This part joins a van's sliding door to three rollers in the roof track. 50,000 are needed a year.

Datum: midway between the two side axles, on the face their pins' shoulders bear on. X runs along the track, Y down, Z towards the door.

- Side pins: along Y at X = ±23.5, Z = 0, with 6.5 mm riveted tails. The rollers lie at negative Y.
- Wheel pin: along Z at X = 0, Y = 7. Its 13 mm collar bears at Z = 14.1; its riveted neck is 6 mm.
- Wheel: 26.5 mm across, 9 mm wide, centred at Z = 2.1. It must turn freely.
- Door pad: at Y = 30.2, within 1 mm. M8 bolt at Z = 42, flange 17.9 mm, with at least 8 mm of adjustment along Z.
- Keep clear of the track's floor (Y = 20.2, up to Z = 13.8) and its lip (above Y = -4.7).
- Loads: 200 N along ±Z on one side pin at Y = -10.9; 150 N upward at the wheel. No yield at 1.5 times these.
- Rain and road salt.

All three axles and the bolt can be reached by one folded sheet, so I use 3.42 mm S355, cut and bent in a progressive die and electrocoated black. Notches split one edge into two legs, bent square, and a straight tab for the wheel pin.

The legs are 14.5 mm wide, which leaves 4 mm of metal beside each 6.5 mm hole. A 5 mm radius widens them at the root, where they bend hardest: 200 × 18.9 / 30.2 mm³ = 125 MPa, before the notch's local rise. Each side hole's edge towards the roller is rounded by 0.4 mm to clear the pin's root radius.

A 38° ramp takes the sheet past the track's floor to the door pad. There a flat land, 22 mm between creases, seats the bolt flange. Wings pressed 3 mm up on either side stiffen the land; its strength beside the slot must be tested. The 19 × 10 mm slot gives 11 mm of adjustment with the flange fully seated at both ends.

The part in FreeCAD (millimetres):

```python
"""Bracket. Axes run as in the brief, but its datum lies at Z = 9.5 here: take 9.5 from each Z to get the brief's."""

import FreeCAD as App
import Part
from FreeCAD import Vector
from math import radians, sin, tan

sheet = 3.42
axle_x, axle_z = 23.5, 9.5
leg_w, leg_bend_r = 14.5, 3.5
shelf_z, shelf_bend_r = 27, 4
ramp_y, ramp_angle = 15, 38
land_y, land_w = 27, 22
knee_r, crease_r = 1.8, 2  # coined creases round the land; S355MC bends to half its thickness
wing_step, wing_angle, wing_r = 3, 30, 8  # depth of the gussets
tip_z, tip_r, flank_angle = 66.5, 12.5, 34
flare_y, flare_angle = 9, 3.5
slot_z, slot_l, slot_w = 52, 19, 10  # ISO 273 coarse clearance for the van's M8 flange bolt
centre_y, tab_r = 7, 9.5
notch_y, leg_root_r, tab_root_r = 10, 5, 1.7  # each leg widens into the shelf where it is bent hardest
side_hole_d, centre_hole_d = 6.5, 6
root_r = 0.4  # of a side pin's tail, and the rolled-in edge of its hole, which is pierced from the front
form_half, overrun = 40, 5  # the pressed form runs on past the trimmed edges
leg_in, leg_out = axle_x - leg_w / 2, axle_x + leg_w / 2


def mirrored(half):
    return half + [(-x, y) for x, y in reversed(half)]


def prism(points, path):
    """The closed polygon through the points, extruded along path."""
    return Part.Face(Part.makePolygon(points + points[:1])).extrude(path)


def slot(a, b, r, path):
    """A slot with end centres a and b and end radius r, extruded along path."""
    along = (b - a).normalize() * r
    across = along.cross(path).normalize() * r
    outline = Part.Wire([
        Part.LineSegment(a + across, b + across).toShape(),
        Part.Arc(b + across, b + along, b - across).toShape(),
        Part.LineSegment(b - across, a - across).toShape(),
        Part.Arc(a - across, a - along, a + across).toShape(),
    ])
    return Part.Face(outline).extrude(path)


def edge_at(body, point):
    """The edge whose middle is nearest to the point."""
    return min(body.Edges, key=lambda e: e.CenterOfMass.distanceToPoint(point))


def corners(body, x, y):
    """The upright edges at (x, y) and (-x, y)."""
    return [
        e for e in body.Edges
        if abs(abs(e.CenterOfMass.x) - x) < 0.01 and abs(e.CenterOfMass.y - y) < 0.01
    ]


def form(depth):
    """The solid behind the bracket's front face (depth 0) or behind its back face (depth = sheet)."""
    high, back = tip_z + overrun, land_y + sheet + 2 * overrun
    top, land, wing = shelf_z - depth, land_y + depth, land_y - wing_step + depth
    foot_y = ramp_y + depth * tan(radians(ramp_angle / 2))
    crease_x = land_w / 2 + depth * tan(radians(wing_angle / 2))
    wing_x = crease_x + wing_step / tan(radians(wing_angle))

    # legs, shelf and ramp
    profile = [
        (depth, -overrun),
        (back, -overrun),
        (back, top + (back - foot_y) * tan(radians(ramp_angle))),
        (foot_y, top),
        (depth, top),
    ]
    side = prism([Vector(-form_half, y, z) for y, z in profile], Vector(2 * form_half, 0, 0))
    side = side.makeFillet(leg_bend_r + sheet - depth, [edge_at(side, Vector(0, depth, top))])
    side = side.makeFillet(shelf_bend_r + depth, [edge_at(side, Vector(0, foot_y, top))])

    # flat land between two gusset wings
    outline = mirrored([(crease_x, land), (wing_x, wing), (form_half, wing), (form_half, back)])
    plan = prism([Vector(x, y, 0) for x, y in outline], Vector(0, 0, high))
    plan = plan.makeFillet(crease_r + depth, corners(plan, crease_x, land))
    plan = plan.makeFillet(wing_r + sheet - depth, corners(plan, wing_x, wing))

    knee = App.BoundBox(-form_half - 1, wing - 0.5, top, form_half + 1, land + 0.5, tip_z)
    body = side.fuse(plan).removeSplitter()
    body = body.makeFillet(knee_r + depth, [e for e in body.Edges if knee.isInside(e.BoundBox)])

    # between the legs the shelf stays level
    level_w = tab_r + leg_in
    level = Part.makeBox(
        level_w, 2 * tab_r, top + overrun, Vector(-level_w / 2, notch_y - 2 * tab_r, -overrun)
    )
    return body.fuse(level).removeSplitter()


front, back = form(0), form(sheet)
apex_z = tip_z - tip_r + tip_r / sin(radians(flank_angle))
flank_z = apex_z - form_half / tan(radians(flank_angle))
flare_x = leg_out + (form_half - flare_y) * tan(radians(flare_angle))
axles = [Vector(-axle_x, -form_half, axle_z), Vector(axle_x, -form_half, axle_z)]

# flange with its round tip and slot, legs with round ends
through = Vector(0, 2 * form_half, 0)
outline = [(0, apex_z)] + mirrored([(-form_half, flank_z), (-form_half, axle_z)])
face = prism([Vector(x, -form_half, z) for x, z in outline], through)
face = face.makeFillet(tip_r, [edge_at(face, Vector(0, 0, apex_z))])
for axle in axles:
    face = face.fuse(Part.makeCylinder(leg_w / 2, 2 * form_half, axle, Vector(0, 1, 0)))
for axle in axles:
    face = face.cut(Part.makeCylinder(side_hole_d / 2, 2 * form_half, axle, Vector(0, 1, 0)))
slot_half = (slot_l - slot_w) / 2
face = face.cut(slot(
    Vector(0, -form_half, slot_z - slot_half),
    Vector(0, -form_half, slot_z + slot_half),
    slot_w / 2,
    through,
))

# two legs and the round tab, with notches between them
upright = Vector(0, 0, tip_z + overrun)
outline = mirrored([
    (leg_in, notch_y),
    (leg_in, -overrun),
    (leg_out, -overrun),
    (leg_out, flare_y),
    (flare_x, form_half),
])
plan = prism([Vector(x, y, 0) for x, y in outline], upright)
tab = slot(Vector(0, centre_y, 0), Vector(0, centre_y + 2 * tab_r, 0), tab_r, upright)
plan = plan.fuse(tab).removeSplitter()
plan = plan.makeFillet(leg_root_r, corners(plan, leg_in, notch_y))
plan = plan.makeFillet(tab_root_r, corners(plan, tab_r, notch_y))
plan = plan.cut(Part.makeCylinder(centre_hole_d / 2, tip_z + overrun, Vector(0, centre_y, 0)))

bracket = front.cut(back).common(face).common(plan).removeSplitter()
hole_edges = [
    e for e in bracket.Edges
    if isinstance(e.Curve, Part.Circle)
    and abs(e.Curve.Radius - side_hole_d / 2) < 0.01
    and abs(e.Curve.Center.y) < 0.01
]
result = bracket.makeFillet(root_r, hole_edges)
Part.show(result)
```
